Please design the cover over a drone's onboard computer. The computer lifts out through an opening in the upper deck, 90 mm across the aircraft and 104 mm along it, with 4 mm corner radii. Use the opening's centre as datum. Four M3 nuts are fixed in the deck at 30 mm to either side and 57 mm ahead and behind. Button-head screws, 6 mm long, are already chosen.

The cover lies on the deck. Other fittings leave an area 120 mm wide, from 70 mm behind the datum to 63 mm ahead of it. The computer's fan ends 8.5 mm below the deck's outer face and draws its air from the sides, so the cover can be closed. It must shed rain drips and survive a hand leaning on it, say 50 N. It is opened for service only. We need 120 a year.

A flat plate that laps the opening sheds drips without a seal or a formed edge. I lap it by 10 mm all round, which makes it 110 x 124 mm. The nuts then lie 5 mm outside the opening and 5 mm inside the plate's edge, and the deck supports the whole rim.

The plate is 2 mm phenolic laminate, about 38 g. Taken as a simple strip across the 90 mm opening, with a stiffness of 7 GPa, it sags 1.6 mm under 50 N. The fan is 8.5 mm away.

A CNC router makes the outline and the four 3.4 mm screw holes in one clamping, with no special tooling. A laser would char the laminate's edges and give off phenol and formaldehyde. The router's dust must be extracted. The corners have a 10 mm radius. There are no vents, as the air comes in at the sides.

The model, in CadQuery:

```python
"""Nose hatch."""

import cadquery as cq

NOSE_HATCH_HOLE = (90, 104)
HATCH_LAP = 10
HATCH_T = 2
NOSE_HATCH_SCREWS = (60, 114)
CLEAR = {3: 3.4, 4: 4.5, 5: 5.5}


def hatch(opening, screws):
    """A hatch laps its opening and sheds drips; the fuselage is ventilated, not sealed."""
    width, length = [size + 2 * HATCH_LAP for size in opening]
    return (
        cq.Workplane("XY")
        .box(width, length, HATCH_T, centered=(True, True, False))
        .edges("|Z")
        .fillet(HATCH_LAP)
        .faces(">Z")
        .workplane(origin=(0, 0, HATCH_T))
        .rarray(*screws, 2, 2)
        .hole(CLEAR[3])
    )


result = hatch(NOSE_HATCH_HOLE, NOSE_HATCH_SCREWS)
```
